Eight guide rollers keep a pallet shuttle between its rails, and this part hangs one of them from the lower edge of a 12 mm steel plate. Measured from the roller's upper end face, the plate has two M8 threads 18 mm apart at 30 mm up, and a notch 38 mm wide that reaches 21 mm up; the roller is 35 mm in diameter and 19 mm long, its vertical axis lies in the plane of the plate's inner face, and its pin has a 15 mm pilot 3 mm long and an M12 x 1.25 thread that ends 15 mm up. The rail pushes the roller inward, away from the plate, with up to 2.7 kN; the room is 25 mm inward of the plate, 50 mm along it and 45 mm up, the store is at -25 °C, and 1,600 are needed a year.

The push tries to peel this part off the plate, so the shape is a stiff flange with a foot. It is sawn from bright C45 flat bar, has its step milled, and is blackened.

The flange is 14 mm thick, 36 mm wide and 40 mm high. At the screws the moment is 2.7 kN x 39.5 mm = 107 N m. Beside the two 9 mm holes 18 mm of width remain in all, which gives 107,000 / (18 x 14² / 6) = 182 MPa, well below C45's yield.

The pin stands right under the plate's face, so the foot reaches 11 mm into the notch and closes the metal round the pin. It is 20 mm high, just enough for the 19 mm core hole with its flat floor. Only 1 mm is left above it, and a drill's point is 2 to 3 mm long, so the hole is drilled short and finished with a flat-ended cutter. The pilot's seat is reamed 4 mm deep for a 3 mm pilot, so the pin clamps the roller's inner ring and does not bottom.

CAD program (OpenSCAD, mm):

```openscad
// Roller bracket. The guide roller hangs under z = 0. The flange lies on the plate's inner face, x = 0, and the foot in its notch.

$fn = 96;
eps = 0.01;

CHAMFER = 0.5;
CLEARANCE = 9;  // M8
ROLLER_BORE = 15;
PIN_D = 12;
PIN_PITCH = 1.25;
// the reamed seat of the pilot, and the thread and core hole under it
PIN_SEAT_DEPTH = 4;
PIN_TAP_DEPTH = 17;
PIN_HOLE_DEPTH = 19;
BRACKET_L = 25;
BRACKET_W = 36;
BRACKET_T = 14;
BRACKET_H = 40;
BRACKET_FOOT = 20;
BRACKET_SCREWS = 18;
BRACKET_SCREW_Z = 30;

// Turned piece, from the diameters and heights of its outside.
module turned(outside) {
    back = [[0, outside[len(outside) - 1][1]], [0, outside[0][1]]];
    rotate_extrude()
        polygon([for (p = concat(outside, back)) [p[0] / 2, p[1]]]);
}

// The reamed seat and the thread for a roller's pin, down from z = 0.
module pin_seat() {
    core = PIN_D - PIN_PITCH;
    cone = (ROLLER_BORE - PIN_D) / 2 / tan(70);
    turned([
        [core, -PIN_HOLE_DEPTH],
        [core, -PIN_TAP_DEPTH],
        [PIN_D, -PIN_TAP_DEPTH],
        [PIN_D, -PIN_SEAT_DEPTH - cone],
        [ROLLER_BORE, -PIN_SEAT_DEPTH],
        [ROLLER_BORE, -CHAMFER],
        [ROLLER_BORE + 2 * CHAMFER, 0],
        [ROLLER_BORE + 2 * CHAMFER, eps]
    ]);
}

module bracket() {
    difference() {
        translate([-BRACKET_T, -BRACKET_W / 2, 0]) {
            cube([BRACKET_T, BRACKET_W, BRACKET_H]);
            cube([BRACKET_L, BRACKET_W, BRACKET_FOOT]);
        }
        rotate([180, 0, 0])
            pin_seat();
        for (s = [-1, 1])
            translate([-BRACKET_T - eps, s * BRACKET_SCREWS / 2, BRACKET_SCREW_Z])
                rotate([0, 90, 0])
                    cylinder(d = CLEARANCE, h = BRACKET_T + 2 * eps);
    }
}

bracket();
```
